A stop lever and its pivot pin sit in an open pocket in a robot's base, and something has to keep both from walking out forward. Datum: the pin's centre, y up. The pocket is 26 deep and the lever 25 thick. The pocket is round below the pin, at a radius of 30, and widens to 146 at y 128, where the lever leaves it upward. The pin is 25 across. Round the pocket lies a flat pad, 224 wide at its foot and 212 at y 128, with M8 threads at (±89, 2) and (±89, 106). After a crash the lever is changed here with hand tools. Normal loads are light. The hall is dusty. 200 a year.

It is a flat lid, so I cut it from S235 sheet by laser and paint it. The lever is pushed sideways, not forward, and 4 mm is stiff enough to keep it and its pin in place.

The plate is 206 wide, which covers the pocket's mouth with 30 to spare on each side and stays on the pad. It runs from y −14 to 122. The lower edge still covers the pin, whose rim is at −12.5, and leaves the bottom of the pocket open so that dust can fall out. The upper edge stays below the pocket's mouth.

Four 9 mm holes take M8 screws, so the lever is free once four screws are out. The corners are rounded to 8. With the pad 26 above the pocket's floor, the lever keeps 1 mm of play in all and can't jam.

The model, in FreeCAD:

```python
"""Pawl cover."""

import FreeCAD as App
import Part
from FreeCAD import Vector

CLEARANCE = {3: 3.4, 4: 4.5, 5: 5.5, 6: 6.6, 8: 9, 10: 11, 12: 13.5, 16: 17.5, 20: 22}  # ISO 273, medium


def grid(xs, ys):
    return [(x, y) for x in xs for y in ys]


def both(size):
    return (-size, size)


PAWL_COVER, PAWL_COVER_HOLES = (206, (-14, 122), 4), grid(both(89), (2, 106))  # width, from and to, thickness

width, heights, thickness = PAWL_COVER

plate = Part.makeBox(width, heights[1] - heights[0], thickness, Vector(-width / 2, heights[0], 0))
corners = [e for e in plate.Edges if e.BoundBox.ZLength > thickness / 2]
plate = plate.makeFillet(8, corners)

holes = [Part.makeCylinder(CLEARANCE[8] / 2, thickness + 2, Vector(x, y, -1)) for x, y in PAWL_COVER_HOLES]

result = plate.cut(holes)
Part.show(result)
```
